Three phase currents of a servo motor pass from a connection board up to the leads, each through one of these, 90,000 a year. The board is 1.2 mm thick and stands upright; from the centre of its 1.3 mm hole as height zero, and its front face as depth zero, resin covers everything up to 3.8 mm high, and a lead with 0.65 mm² of copper comes straight down 1.9 mm ahead of the board, to be held by this part while it is soldered, before epoxy is poured round the joint. Above the resin there is room 5.2 mm deep, centred on the lead, and up to 12.6 mm high; the three stand at 4 mm pitch with up to 180 V between them, an earth strap begins 2.2 mm beside the last one's middle, and each carries 3 A, or 9 A briefly.

A bent wire does this job without a joint of its own: one end is the solder leg, the other the hook. I take 1 mm brass wire, tinned for soldering. At 3 A it carries 3 / 0.785 = 3.8 A/mm², and 3 mm stays clear between two of them, 1.7 mm to the earth strap.

The leg passes through the board and stands out 0.6 mm behind it for the solder. The wire then turns upward 3 mm ahead of the board and bends back over a 1.1 mm radius, so the middle of the hook lies on the lead's line, 1.9 mm ahead of the board. The hook is 1.2 mm wide inside, for the lead's copper, and 3.2 mm outside, which leaves 1 mm to each wall of the room.

Its top is 7.6 mm above the hole. The free end stops 1.2 mm above the resin, so the hook stays open from below and the copper can be looped in.

CAD program (OpenSCAD, mm):

```openscad
// Lead terminal.
// The leg stands in the connection board; the lead is wrapped through the hook.
// y is the height over the hole's centre. z points ahead, away from the board;
// z = 0 is the upright wire's middle, so the board's front face lies at z = -3.
// TERMINAL_Y (the hole) and TERMINAL_TOP are heights over the motor's shaft axis.

$fn = 96;

TERMINAL_D = 1;
TERMINAL_R = 1.1;
TERMINAL_Y = 38.4;
TERMINAL_TOP = 46;
TERMINAL_LEG = 4.8;

eps = 0.01;

// A bend in the YZ plane about [y, z], counted from +y towards +z
module bend(centre, start, angle) {
    translate([0, centre[0], centre[1]])
        rotate([90, 0, 90])
            rotate([0, 0, start])
                rotate_extrude(angle = angle)
                    translate([TERMINAL_R, 0])
                        circle(d = TERMINAL_D);
}

// A straight length of wire along +y
module wire_y(y, z, length) {
    translate([0, y, z])
        rotate([-90, 0, 0])
            cylinder(d = TERMINAL_D, h = length);
}

module lead_terminal() {
    r = TERMINAL_R;
    high = TERMINAL_TOP - TERMINAL_Y - TERMINAL_R - TERMINAL_D / 2;

    union() {
        // leg
        translate([0, 0, -TERMINAL_LEG])
            cylinder(d = TERMINAL_D, h = TERMINAL_LEG - r + eps);
        bend([r, -r], 90, 90);
        wire_y(r - eps, 0, high - r + 2 * eps);

        // hook
        bend([high, -r], -90, 180);
        wire_y(high - 1, -2 * r, 1 + eps);
    }
}

lead_terminal();
```
